The output of a hollow robot joint is read at the rear end of its cable tube, 13.49 mm outside and 11 inside. With the tube's end as datum, a code ring (30 x 16 x 1) must show its front face 4.9 ahead, 0.4 from a chip. A flat 0.3 deep at 180° on the tube's last 3 mm fixes the angle. A ball bearing, 15 x 21 x 4, lies 1.2 to 5.2 behind the end and takes the cables' side pull; the cover round it has a 16 mm hole and ends 6.4 behind. A circuit board with a 21.6 mm hole is slid on afterwards, and lies 0.6 to 2.2 ahead of the end. Cables rub through the bore. Output speed is 350°/s, volume 2,000 a year.

One turned steel cap does three jobs: it holds the ring, clocks it, and carries the tube's end in the bearing close beside it, so that cable pull hardly moves the ring against its chip. Ring seat and bore are turned from the bearing's seat.

The cap slips over the tube by a 13.5 mm bore and stops on a 0.5 mm shim at the tube's end, which can be changed to set the chip's gap. Two M2 set screws at 90° to each other lock it; the one at 180° lands on the flat.

The board slides over the 21 mm bearing with 0.3 a side, then clears the 20 mm neck by 0.8 a side. The screws are sunk in the neck. Behind it a 16.6 mm shoulder stops the bearing on its 15 mm seat.

The passage stays 11 mm. Its rear mouth has a 1 mm radius, so that cables don't chafe.

The part in OpenSCAD (millimetres):

```openscad
// Output code hub. A cap that stops on the tube's end. It runs in the tail bearing beside its code ring,
// which takes the side load of the robot's cables. z = 0 is the code ring's seat, 3.9 ahead of the tube's end;
// z points ahead.

$fn = 96;
eps = 0.01;

LEAD = 0.3;    // lead-in chamfer
BREAK = 0.15;  // broken edge
BOND = 0.05;
PASSAGE_D = 11;
PASSAGE_ROUND = 1;
TUBE_BEARING = [15, 21, 4];
TUBE_D = 13.5;
// the master track lies on d 26.1, the nonius track on d 18.9
CODE_D = 30;
CODE_BORE = 16;
CODE_T = 1;
CODE_FLANGE_T = 1;
CODE_PILOT_H = 0.9;
// the hub stops on a shim, picked in steps of 0.05 from depths gauged from the rear
CHIP_H = 0.9;
CODE_AIR = 0.4;
SHIM_T = 0.5;
CODE_GAP = CHIP_H + CODE_AIR;
CODE_NECK_D = 20;
CODE_NECK_H = 3.4;
CODE_ABUT_D = 16.6;
SET_SCREW_D = 2;
SET_SCREW_ANGLES = [180, 90];
Z_READER = 12.6;
Z_TUBE_END = 6.4;
Z_TAIL_BEARING = 1.2;
Z_TAIL = 0.5;
Z_OUTPUT_CODE = Z_READER - CODE_GAP - CODE_T;
SET_SCREW_Z = -CODE_FLANGE_T - CODE_NECK_H / 2;

HUB_TAIL = Z_TAIL - Z_OUTPUT_CODE;
HUB_SHOULDER = Z_TAIL_BEARING + TUBE_BEARING[2] - Z_OUTPUT_CODE;
HUB_FLOOR = Z_TUBE_END - SHIM_T - Z_OUTPUT_CODE;
HUB_NECK = -CODE_FLANGE_T - CODE_NECK_H;

// An arc as a list of points.
function arc(centre, r, from, to, steps = 24) =
    [for (i = [0:steps]) let (a = from + (to - from) * i / steps) centre + r * [cos(a), sin(a)]];

// The section that is revolved about z: [radius, z].
module hub_section() {
    pilot_d = CODE_BORE - BOND;
    polygon(concat(
        arc([PASSAGE_D / 2 + PASSAGE_ROUND, HUB_TAIL + PASSAGE_ROUND], PASSAGE_ROUND, 180, 270),
        [
            // seat of a 6702, k5
            [TUBE_BEARING[0] / 2 - LEAD, HUB_TAIL],
            [TUBE_BEARING[0] / 2, HUB_TAIL + LEAD],
            [TUBE_BEARING[0] / 2, HUB_SHOULDER],
            [CODE_ABUT_D / 2, HUB_SHOULDER],
            // neck
            [CODE_ABUT_D / 2, HUB_NECK],
            [CODE_NECK_D / 2 - LEAD, HUB_NECK],
            [CODE_NECK_D / 2, HUB_NECK + LEAD],
            [CODE_NECK_D / 2, -CODE_FLANGE_T],
            // flange and pilot of the code ring
            [CODE_D / 2 - BREAK, -CODE_FLANGE_T],
            [CODE_D / 2, -CODE_FLANGE_T + BREAK],
            [CODE_D / 2, 0],
            [pilot_d / 2, 0],
            [pilot_d / 2, CODE_PILOT_H - LEAD],
            [pilot_d / 2 - LEAD, CODE_PILOT_H],
            // bore for the tube
            [TUBE_D / 2 + LEAD, CODE_PILOT_H],
            [TUBE_D / 2, CODE_PILOT_H - LEAD],
            [TUBE_D / 2, HUB_FLOOR],
            [PASSAGE_D / 2 + BREAK, HUB_FLOOR],
            [PASSAGE_D / 2, HUB_FLOOR - BREAK]
        ]
    ));
}

module hub() {
    difference() {
        rotate_extrude() hub_section();
        // M2, tapped into the bore
        for (a = SET_SCREW_ANGLES)
            rotate([0, 0, a])
                translate([CODE_NECK_D / 2 + eps, 0, SET_SCREW_Z])
                    rotate([0, -90, 0])
                        cylinder(d = SET_SCREW_D, h = CODE_NECK_D / 4 + eps);
    }
}

hub();
```
